Please design the soft part of a suction cup for lifting oily steel sheet with scale on it.

It is built round a steel disc, 124 mm across and 8 mm thick, with six 10 mm holes on a 92 mm circle and a threaded centre. Take the disc's underside as datum.

A metal hub screws in from above. It seats on the disc over 44 mm, and its 72 mm flange stops 3.2 mm above the disc's top; that joint must be airtight. Below, the hub's end and a nut, 24 mm across flats, reach 10 mm down. The sheet must never touch them, and a socket must reach the nut.

One cup may have to carry 736 N and should hold at least twice that at -60 kPa. Thin sheet must stay flat under it. 1,200 a year.

Twice 736 N at 60 kPa needs 24,500 mm², a circle of 177 mm. I make the sealing circle 200 mm, which holds 1,885 N.

Oil decides for NBR. It is moulded round the disc, bonded to it and keyed through the six holes, and 1,200 a year carry the mould.

- **Lip:** a 6 mm land outside the sealing circle makes it 212 mm overall. The skirt is about 6 mm thick at its root and 2 mm at its edge, so it follows an uneven sheet.
- **Pads:** six pads, 24 mm at the root, reach 14 mm below the disc. The sheet is drawn up against them, stays flat and keeps 4 mm off the hub's end.
- **Seal:** the skin over the disc is 4 mm thick, and the hub's flange squeezes it to 3.2, or by 20%.
- **Throat:** a 38 mm opening lets a socket reach the nut.

CAD program (CadQuery, mm):

```python
"""Suction cup. Drawn free; the sheet is drawn up against the pads.

z points up from the free lip's underside; the disc's underside, the brief's datum, lies at z = 20.
"""

import cadquery as cq

CUP_D, LIP, LIP_T = 200, 6, 2  # sealing circle, and the lip's land outside it
CUP_BOSS_D, CUP_SHOULDER_D, CUP_SHOULDER_Z, SKIN = 140, 156, 16, 4
CORE_D, CORE_T, CORE_Z, CORE_KEY_D, CORE_KEY_R, CORE_KEYS = 124, 8, 20, 10, 46, 6
PAD_D, PAD_Z, CUP_THROAT = 24, 6, 38  # pads that keep the sheet flat and off the spigot
HUB_Z = CORE_Z + CORE_T
HUB_SEAT_D = 44


def half_section(points):
    """The half section (radius, z) of a round piece."""
    return cq.Workplane("XZ").polyline(points).close()


CUP_TOP, CUP_ROOF = HUB_Z + SKIN, CORE_Z - SKIN
CUP_OUTSIDE = [(CUP_D / 2 + LIP, 0), (CUP_D / 2 + LIP, LIP_T), (CUP_SHOULDER_D / 2, CUP_SHOULDER_Z), (CUP_SHOULDER_D / 2 - 2, CUP_SHOULDER_Z + 3), (CUP_BOSS_D / 2, CUP_SHOULDER_Z + 4),
               (CUP_BOSS_D / 2 - 1, CUP_TOP - 3), (CUP_BOSS_D / 2 - 4, CUP_TOP), (HUB_SEAT_D / 2 + 1, CUP_TOP), (HUB_SEAT_D / 2 + 0.5, HUB_Z)]
CUP_INSIDE = [(CUP_THROAT / 2, CORE_Z), (CUP_THROAT / 2 + 1, CUP_ROOF), (CORE_D / 2, CUP_ROOF), (CUP_D / 2, 0)]

core = (
    cq.Workplane("XY", origin=(0, 0, CORE_Z))
    .circle(CORE_D / 2)
    .polarArray(CORE_KEY_R, 0, 360, CORE_KEYS)
    .circle(CORE_KEY_D / 2)
    .extrude(CORE_T)
)

pad = cq.Solid.makeCone(PAD_D / 2 - 1.5, PAD_D / 2, CUP_ROOF - PAD_Z)
pads = (
    cq.Workplane("XY", origin=(0, 0, PAD_Z))
    .polarArray(CORE_KEY_R, 180 / CORE_KEYS, 360, CORE_KEYS)
    .eachpoint(lambda loc: pad.moved(loc))
)

cup = (
    half_section([*CUP_OUTSIDE, *CUP_INSIDE])
    .revolve(360, (0, 0, 0), (0, 1, 0))
    .cut(core)
    .union(pads)
)

result = cup
```
